- In a rotor motor, a lock nut clamps two ball bearings on a shaft, against a shoulder. This part keeps their inner rings apart and passes the clamping force.
- Shaft: 24.99 mm diameter.
- Bearings: 6005, with inner rings of 25 mm bore and 32 mm outside diameter. Their facing sides are 48 mm apart.
- The fixed housing between the bearings has a 42 mm bore.
- Clamping force: allow 5 kN. The part turns with the shaft, at up to 6,000 rpm.
- It must slide on by hand, and mustn't touch the bearings' seals or outer rings.
- 96 a year, for a drone where every gram counts.

A plain tube does this, and what matters is its length and that its ends are square: if they aren't, the nut bends the shaft. I turn it from 6061 tube and face it to 48 mm.

The bore is 25.5 mm, which leaves 0.25 mm all round on the shaft. It slides on freely and leaves the centring to the bearings. The outside is 30 mm, so each end bears on the inner ring only, 1 mm inside its edge, and stays 6 mm from the housing.

The end face has 196 mm², and 5 kN presses on it with 26 MPa. That is little for 6061, so steel would only add weight. The edges are tumbled, so that no burr gets under a ring, and the part is anodised.

CAD program (build123d, mm):

```python
"""Bearing spacer."""

import math
from build123d import *

BEARING = (25, 47, 12)  # 6005
BEARING_Z = (432, 492)
SHOULDER_D = 30


def path(corners, shift=0.0):
    """Lines and arcs through the corners, moved to the left by shift."""
    points = [Vector(*c[:2]) for c in corners]
    ways = [(b - a).normalized() for a, b in zip(points, points[1:])]
    lefts = [Vector(-w.Y, w.X) for w in ways]
    edges, here = [], points[0] + lefts[0] * shift
    for k, corner in enumerate(corners[1:-1], 1):
        turn = math.atan2(ways[k - 1].cross(ways[k]).Z, ways[k - 1].dot(ways[k]))
        middle = (lefts[k - 1] + lefts[k]).normalized()
        apex = points[k] + middle * (shift / math.cos(turn / 2))
        radius = max(corner[2] - math.copysign(1, turn) * shift, 0) if len(corner) > 2 else 0
        reach = radius * math.tan(abs(turn) / 2)
        start, end = apex - ways[k - 1] * reach, apex + ways[k] * reach
        if (start - here).length > 1e-6:
            edges.append(Edge.make_line(here, start))
        if radius:
            crown = apex + middle * math.copysign(radius / math.cos(turn / 2) - radius, turn)
            edges.append(Edge.make_three_point_arc(start, crown, end))
        here = end
    return [*edges, Edge.make_line(here, points[-1] + lefts[-1] * shift)]


def region(corners, shift=0.0):
    """The face within a path."""
    edges = path(corners, shift)
    first, last = edges[0] @ 0, edges[-1] @ 1
    return Face(Wire(edges if (first - last).length < 1e-6 else [*edges, Edge.make_line(last, first)]))


def ring(r0, r1, z0, z1, mode=Mode.ADD):
    revolve(Plane.XZ * region([(r0, z0), (r1, z0), (r1, z1), (r0, z1)]), Axis.Z, mode=mode)


SPACER_L = BEARING_Z[1] - BEARING_Z[0] - BEARING[2]

with BuildPart() as spacer:
    ring(BEARING[0] / 2 + 0.25, SHOULDER_D / 2, 0, SPACER_L)

result = spacer.part
```
